Needed: the fixed, hollow axle of a hose swivel. Heights are from the top of the post that it screws into.

- The post has a G3/8 thread 12 mm deep and a flat top 28 mm across.
- A swivel body turns round the axle on two 6003 bearings, 17 x 35 x 10. The body holds their outer rings between 13 and 45 mm.
- Above them the body has a 15 mm bore from 48 to 57 mm, where the water must be sealed in.
- The body's underside is at 10 mm. A spanner must fit below it.
- Water passes up to 10 bar.
- A hose arm puts 25 N m of bending on the bearings, always from the arm's side as it turns.
- Wet for its whole life. 300 a year.

The bending moment and the water passage share one piece, so I turn it from 303 stainless with an 8 mm bore. An 8 mm high hexagon, 24 mm across flats, is milled on its collar and fits the gap under the body.

The bearings go at the two ends of their space, 22 mm apart, with a spacer between. Each then takes 25 N m / 22 mm = 1.1 kN. Side by side they would take 2.5 kN.

The load turns with the body, so it travels round the inner rings. Their seat is therefore 0.01 mm over 17 mm, a press fit, between a 21 mm shoulder and a circlip.

The nose is 14.8 mm across and carries a 12 x 2 O-ring in a 12 mm groove. The 15 mm bore squeezes the ring by a quarter.

The weakest section in bending is the thread relief, 14.7 mm across. Even if it took the whole moment without help from the collar's seat, the stress would be 88 MPa.

The model, in FreeCAD:

```python
"""Spindle. Origin: under its hexagon, which seats on the post."""

import math

import FreeCAD as App
import Part
from FreeCAD import Vector

G38 = (16.66, 1.337)
B6003 = (17, 35, 10)
CLIP_17 = (16.2, 1, 3.8)
GROOVE_PLAY = 0.1  # a circlip's groove is this much wider than the ring
LEAD = 0.5
JOURNAL_GRIP = 0.01
THREAD_L, RELIEF = 11, 2.5  # the G3/8 spigot's length, and the relief behind its thread
COLLAR_D, COLLAR_AF, FLAT_H = 28, 24, 8  # the spindle's hexagon
SHOULDER_D, SHOULDER_Z, SPACER_L = 21, 13, 12  # under and between its bearings
NOSE_D, NOSE_L, WATER_D, NOSE_PLAY = 15, 9, 8, 0.2
O_RING, O_GROOVE, O_RING_AT = (12, 2), 2.7, 3.5
BEARINGS_TOP = SHOULDER_Z + 2 * B6003[2] + SPACER_L  # above the post
NOSE_Z = BEARINGS_TOP + 2.5


def section(*corners):
    """Half the section of a turned piece, through corners (diameter, z) or (diameter, z, chamfer)."""
    at, points = [Vector(c[0] / 2, 0, c[1]) for c in corners], []
    for k, corner in enumerate(corners):
        near = (at[k - 1], at[(k + 1) % len(at)])
        points += [at[k] + (q - at[k]).normalize() * corner[2] for q in near] if corner[2:] else [at[k]]
    return Part.Face(Part.makePolygon(points + points[:1]))


def clip_groove(clip, shaft, z, way=1):
    """Corners of a circlip's groove that begins at z and runs that way, in rising z."""
    low, high = sorted((z, z + way * (clip[1] + GROOVE_PLAY)))
    return [(shaft, low), (clip[0], low), (clip[0], high), (shaft, high)]


def root(thread):
    """Diameter of the relief behind a male pipe thread."""
    return round(thread[0] - 1.5 * thread[1], 1)


bore, nose, tip = B6003[0] + JOURNAL_GRIP, NOSE_D - NOSE_PLAY, NOSE_Z + NOSE_L
ring = NOSE_Z + O_RING_AT
spindle = section(
    (WATER_D, -THREAD_L), (G38[0], -THREAD_L, 1), (G38[0], -RELIEF), (root(G38), -RELIEF), (root(G38), 0),
    (COLLAR_D, 0), (COLLAR_D, FLAT_H), (SHOULDER_D, FLAT_H), (SHOULDER_D, SHOULDER_Z), (bore, SHOULDER_Z), *clip_groove(CLIP_17, bore, BEARINGS_TOP),
    (bore, NOSE_Z, LEAD), (nose, NOSE_Z), (nose, ring), (O_RING[0], ring), (O_RING[0], ring + O_GROOVE), (nose, ring + O_GROOVE),
    (nose, tip, LEAD), (WATER_D, tip)).revolve(Vector(0, 0, 0), Vector(0, 0, 1), 360)

corner_r = COLLAR_AF / 2 / math.cos(math.pi / 6)
corners = [Vector(corner_r * math.cos(k * math.pi / 3), corner_r * math.sin(k * math.pi / 3), 0) for k in range(6)]
hexagon = Part.Face(Part.makePolygon(corners + corners[:1])).extrude(Vector(0, 0, FLAT_H))
spindle = spindle.cut(Part.makeCylinder(COLLAR_D, FLAT_H).cut(hexagon))

result = spindle
Part.show(result)
```
